On a drum cooker that tips by hand, the right side wall of the cradle links pivot, gas spring, front and back plates. From the drum's axis and mouth: front plate 31.5 mm behind the mouth, its leg, rolled to an inside radius of 60.5, closing the wall from below at 212.5 under the axis as far as 280 behind; back plate at 355; 25 mm pivot shaft 73 below and 136 behind; 8 mm spring pin 16 below and 258 behind, loaded 15 mm outside the wall with up to 2,000 N, which the spring's lock holds. A 4 mm pad, welded to the wall's inner face, joins shaft and pin. A removable cover rests on the wall's top at axis height, with M4 fixings at x 143, 48 and 330 behind. An inner liner stands at x 132; the fixed upright's face is at x 153, and its foot rises to 208 below the pivot, from 61 in front of it to 109 behind, while the drum cooks 30° nose up. Flames burn inside the liner. Build rate: 600 a year.

Between liner and upright there are 21 mm. I put the wall's outer face at x 151, 2 mm from the upright, which leaves an air gap of 16 mm behind a 1 mm liner. The wall is 2 mm 304, laser-cut and folded once. Its top flange runs inward to x 132, and gives the cover its seat and the wall a stiff upper edge.

The 2,000 N at the spring pin make 2,000 / (8 × 2) = 125 MPa of bearing pressure, even if this sheet takes all of it. They also act 15 mm outside the wall and bend it with 2,000 × 0.015 = 30 N m. That is too much for 2 mm of sheet alone, so the pad must be welded in before the spring is fitted. The pin's hole is 8.2 mm and the shaft's 25.2 mm; both are welded in.

The lower rear corner is cut off so that its edge lies level while the drum cooks. Left square, it would dip about 16 mm into the upright's foot; cut, it clears the foot by about 14 mm.

The two 5.4 mm holes for clinch nuts lie 1.3 mm from the bend. They are drilled after folding, which would pull them out of round.

The model, in build123d:

```python
"""Right cheek."""

from math import cos, radians, sin, tan
from build123d import *

ELEVATION = 30
PIVOT_V, PIVOT_S = -73, -136  # the pivot below the drum's axis and behind its mouth
TRUNNION_D = 25
CRANK_R = 135
CRANK_ANGLE = -5
DRUM_L = 300
CHEEK_X, LINER_X, CHEEK_T, CHEEK_H = 151, 132, 2, 214
FRONT_S = -30
FRONT_T = 1.5
HORN_R = 62
BACK_S = -DRUM_L - 55
HEEL_L = 75  # the cheeks are cut level here, to clear the feet of the uprights; air enters and water leaves
HEEL_V = HEEL_L * tan(radians(ELEVATION)) - CHEEK_H
SHROUD_SCREW_X = 143
SHROUD_SCREW_S = (-48, BACK_S + 25)
CLINCH_HOLE = 5.4


def rounded_line(corners, radii):
    """The straights and arcs through corners; each inner corner has its radius."""
    edges, here = [], corners[0]
    for before, corner, after, radius in zip(corners, corners[1:], corners[2:], radii):
        come, go = (corner - before).normalized(), (after - corner).normalized()
        back = radius * tan(radians(come.get_angle(go)) / 2)
        edges.append(Edge.make_line(here, corner - come * back))
        here = corner + go * back
        if radius:
            edges.append(Edge.make_tangent_arc(corner - come * back, come, here))
    return edges + [Edge.make_line(here, corners[-1])]


def outline(corners, plane=Plane.XY):
    """A closed outline through corners (u, v) or (u, v, radius); the first corner is sharp."""
    points = [Vector(*c[:2]) for c in corners]
    return plane * Face(Wire(rounded_line(points + points[:1], [c[2] if len(c) > 2 else 0 for c in corners[1:]])))


def folded(corners, t, plane):
    """The section of a folded sheet. One face runs through corners (u, v) or (u, v, inside radius), and the metal lies to its left."""
    points = [Vector(*c[:2]) for c in corners]
    left = [Vector(a.Y - b.Y, b.X - a.X).normalized() for a, b in zip(points, points[1:])]
    inside = [c[2] if len(c) > 2 else t for c in corners[1:-1]]
    turns_left = [a.cross(b).Z > 0 for a, b in zip(left, left[1:])]
    mitres = [left[0], *((a + b) / (1 + a.dot(b)) for a, b in zip(left, left[1:])), left[-1]]
    others = [p + m * t for p, m in zip(points, mitres)]
    near = rounded_line(points, [r + t * turn for r, turn in zip(inside, turns_left)])
    far = rounded_line(others, [r + t * (not turn) for r, turn in zip(inside, turns_left)])
    return plane * Face(Wire([*near, Edge.make_line(points[-1], others[-1]), *far[::-1], Edge.make_line(others[0], points[0])]))


PIN_HOLE = 8.2
FRONT_REAR = FRONT_S - FRONT_T


def cheek_outline(top):
    low = FRONT_T - CHEEK_H
    return outline([(top, FRONT_REAR), (low, FRONT_REAR, HORN_R - FRONT_T), (low, BACK_S + HEEL_L), (HEEL_V, BACK_S), (top, BACK_S)], Plane.YZ)


CRANK_V, CRANK_S = PIVOT_V + CRANK_R * sin(radians(CRANK_ANGLE + ELEVATION)), PIVOT_S - CRANK_R * cos(radians(CRANK_ANGLE + ELEVATION))


def plain_cheek():
    with BuildPart() as cheek:
        extrude(folded([(CHEEK_X, -CHEEK_H), (CHEEK_X, 0), (LINER_X, 0)], CHEEK_T, Plane.XY), BACK_S, dir=(0, 0, 1))
        extrude(cheek_outline(1), CHEEK_X + 1, dir=(1, 0, 0), mode=Mode.INTERSECT)
        with Locations(Location((CHEEK_X, PIVOT_V, PIVOT_S), (0, 90, 0))):
            Hole(TRUNNION_D / 2 + 0.1)
        with Locations(*[Location((SHROUD_SCREW_X, 0, s), (90, 0, 0)) for s in SHROUD_SCREW_S]):
            Hole(CLINCH_HOLE / 2)
    return cheek.part


with BuildPart() as cheek:
    add(plain_cheek())
    with Locations(Location((CHEEK_X, CRANK_V, CRANK_S), (0, 90, 0))):
        Hole(PIN_HOLE / 2)

result = cheek.part
```
